- This piece closes one end of a turnbuckle tube and takes a threaded rod. Turning the tube levels a crane boom.
- Datum: the tube's end face.
- Tube: 48.3 mm outside, 41.9 mm bore, weldable steel.
- Rod: M20 with left-hand thread, on the tube's axis; it passes right through.
- A thin M20 nut, 30 mm across flats, locks against the outer face.
- Pull: up to 43 kN, from the rod to the tube.
- The other end of the tube has a right-hand thread. A fitter must be able to tell the two apart when everything is assembled.
- Dry workshop; 200 needed a year.

Everything here is round and concentric, so I turn it from S235 bar, which welds well to the tube. The left-hand thread is cut on the lathe too, away from the chuck.

A 41.4 mm spigot, 20 mm long, centres the plug in the 41.9 mm bore. The 48 mm rim lies against the tube's end, nearly level with its outside, and the weld round that seam carries the pull. If the two faces met square and closed, the weld might bite only some 1.5 mm deep, and 43 kN on 219 mm² is 196 MPa, too near the 235 MPa at which S235 yields. So the rim's edge at the seam has a bevel of 2.5 mm at 45°, which the weld fills: that gives 357 mm² and 120 MPa. The plug at the tube's other end takes the same pull, so I ask its designer for the same bevel. The rim is 10 mm high, which makes the thread 30 mm long: one and a half diameters. Its last 5 mm taper to a 38 mm face, still wider than the locknut's corners at about 35 mm.

A groove round the rim, 1 mm wide and at least 0.5 mm deep, marks the left-hand end. Rod and nut leave it in sight. It lies on the taper, 7 to 8 mm from the tube's end, because only 3 mm from the seam the weld bead would run into it. Zinc plating follows the welding.

The part in CadQuery (millimetres):

```python
"""Left-hand plug. A groove round its rim marks the left-hand thread."""

import cadquery as cq

STAY_BOLT = 20
STAY_D = 48.3
STAY_WALL = 3.2
PLUG_RIM = 10
PLUG_IN = 20
PLUG_MARK = 1
PLUG_BEVEL = 2.5  # the weld fills it


def half_section(outside, inside=None):
    """The section of a round piece; outside and inside are (diameter, z), from the bottom up."""
    inside = inside or [(0, outside[0][1]), (0, outside[-1][1])]
    return cq.Workplane("XZ").polyline([(d / 2, z) for d, z in outside + inside[::-1]]).close()


PLUG_D, PLUG_RIM_D = STAY_D - 2 * STAY_WALL - 0.5, 48
PLUG_MARK_D, PLUG_MARK_Z = 41, 7  # the groove's floor; on the taper, clear of the weld
STAY_PLUG = ([(PLUG_D - 2, -PLUG_IN), (PLUG_D, 1 - PLUG_IN), (PLUG_D, 0), (PLUG_RIM_D - 2 * PLUG_BEVEL, 0), (PLUG_RIM_D, PLUG_BEVEL), (PLUG_RIM_D, PLUG_RIM - 5), (PLUG_RIM_D - 10, PLUG_RIM)],
             [(STAY_BOLT, -PLUG_IN), (STAY_BOLT, PLUG_RIM)])

groove = (
    cq.Workplane("XZ")
    .moveTo(PLUG_MARK_D / 2, PLUG_MARK_Z)
    .rect(2 * PLUG_MARK, PLUG_MARK, centered=False)
    .revolve(360, (0, 0), (0, 1))
)

result = half_section(*STAY_PLUG).revolve(360, (0, 0), (0, 1)).cut(groove)
```
